The frame of our pipette's autoclavable head has slots open to the front. This part closes them, so that twelve cylinders and two shafts cannot come forward. Heights are from the case's underside, x and y from the row's middle.

- Frame, glass-filled polypropylene: front face at y -5.6, from height 2.6 to 82.8, 111.2 mm wide below and 119 above.
- Slots: 5.8 mm at height 2.6 and 6.4 mm at 27, both at 9 mm pitch; 3.1 mm at 33.5 and 81.2, x ±18. Cylinder flanges rest at 4.2.
- Pilot holes for 2 mm screws: height 20, x ±18 and ±45; height 75.5, x ±45.
- A 14.4 mm round socket bulges through the front face above 69.
- A crossbar passes at y -5.2, between 39.5 and 68.5.
- The case slides past, as near as y -8.4.

The frame takes the axial loads. Keep it light. Steam at 121 °C; 3,000 a year.

A flat 2 mm plate with 28 fingers does the closing. Each finger ends at its slot's radius, so the slot becomes a closed guide and keeps its play. The fingers are 0.3 mm narrower than the slots, to enter freely. They are 1.2 mm high, so those at the foot stay below the cylinders' flanges.

The plate is injection moulded in PP-GF30, the frame's own kind of material, so both grow alike at 121 °C. Fingers, bosses and holes all lie along the pull, and the mould needs no slides.

Six screws hold it. Their heads sit in 4.4 mm wells, 1.15 mm below the outer face. The case leaves only 0.8 mm at its nearest, and a 1.65 mm head standing on the face could foul it.

The inside stays flat where the crossbar passes 0.4 mm behind it. An 11 mm notch at the top clears the socket. Three windows of 26 x 24 mm save about 4 g: 3 x 26 x 24 x 2 mm³ at 1.13 g/cm³.

CAD program (CadQuery, mm):

```python
"""Frame cover. Its fingers close the slots that guide the cylinders and hold the shafts."""

import cadquery as cq

DRAFT = 0.6
CLEAR_D = 2.4
HEAD_ROOM_D = 4.4
CHANNELS, PITCH = 12, 9
CHANNEL_X = [PITCH * (i - (CHANNELS - 1) / 2) for i in range(CHANNELS)]
TIP_GAP = 1
CONE_SEAT = 7
DRAW = 17
SPARE_TRAVEL = 0.5
CYLINDER_L = 40
SHANK_D = 5.6
BARREL_D = 6.6
CYLINDER_Z = -TIP_GAP - CONE_SEAT
BAR_Z = 43
BAR_H = 8
CLIP_X = (-4 * PITCH, 0, 4 * PITCH)
GUIDE_X = (-2 * PITCH, 2 * PITCH)
GUIDE_D = 3
CONE_TRAVEL = 1.5
FRAME_FOOT = 2.6
FRAME_TOP = 82.8
FRAME_FRONT = -5.6
FRAME_WIDTHS = (111.2, 119)
SHELF = 1.6
COVER_T = 2
STOP_SHELF = CYLINDER_Z + CYLINDER_L + CONE_TRAVEL
BEAM_SHELF = BAR_Z + BAR_H + DRAW + SPARE_TRAVEL
BARREL_SHELF, TOP_SHELF = 27, FRAME_TOP - SHELF
GUIDE_SLOTS = [
    (CHANNEL_X, SHANK_D + 0.2, FRAME_FOOT),
    (CHANNEL_X, BARREL_D - 0.2, BARREL_SHELF),
    (GUIDE_X, GUIDE_D + 0.1, STOP_SHELF),
    (GUIDE_X, GUIDE_D + 0.1, TOP_SHELF),
]
FRAME_SCREWS = [*((x * PITCH, 20) for x in (-5, -2, 2, 5)), (-5 * PITCH, 75.5), (5 * PITCH, 75.5)]
FRAME_SCREW_Y, COVER_BOSS_Y = -4.8, -3.4


def upright(y, x=0, z=0, way=1):
    """A workplane that looks to the back or to the front."""
    return cq.Workplane(cq.Plane(origin=(x, y, z), xDir=(1, 0, 0), normal=(0, way, 0)))


# the plate, drafted towards its front
foot, top = (w / 2 for w in FRAME_WIDTHS)
cover = (
    upright(FRAME_FRONT, way=-1)
    .polyline([(-foot, FRAME_FOOT), (foot, FRAME_FOOT), (top, FRAME_TOP), (-top, FRAME_TOP)])
    .close()
    .extrude(COVER_T, taper=DRAFT)
)

# the fingers
for places, d, z in GUIDE_SLOTS:
    fingers = (
        upright(FRAME_FRONT, z=z + 0.75)
        .pushPoints([(x, 0) for x in places])
        .rect(d - 0.3, 1.2)
        .extrude(-FRAME_FRONT - d / 2, taper=DRAFT)
    )
    cover = cover.union(fingers)

# the screw bosses, with room for the heads from the front
for x, z in FRAME_SCREWS:
    boss = (
        upright(FRAME_FRONT, x, z)
        .circle((HEAD_ROOM_D + 2.8) / 2)
        .extrude(COVER_BOSS_Y - FRAME_FRONT, taper=DRAFT)
    )
    clearance = upright(FRAME_SCREW_Y, x, z).circle(CLEAR_D / 2).extrude(COVER_T)
    head_room = (
        upright(FRAME_SCREW_Y, x, z, -1)
        .circle(HEAD_ROOM_D / 2)
        .extrude(2 * COVER_T, taper=-DRAFT)
    )
    cover = cover.union(boss).cut(clearance).cut(head_room)

# the notch in the top edge
notch = (
    upright(FRAME_FRONT, 0, FRAME_TOP, -1)
    .rect(11, 2 * (FRAME_TOP - BEAM_SHELF) + 1)
    .extrude(COVER_T)
    .edges("|Y")
    .fillet(1)
)

# the windows
frame_windows = (
    upright(FRAME_FRONT - COVER_T, z=BAR_Z + 9)
    .pushPoints([(x, 0) for x in CLIP_X])
    .rect(26, 24)
    .extrude(COVER_T)
    .edges("|Y")
    .fillet(4)
)

result = cover.cut(notch).cut(frame_windows)
```
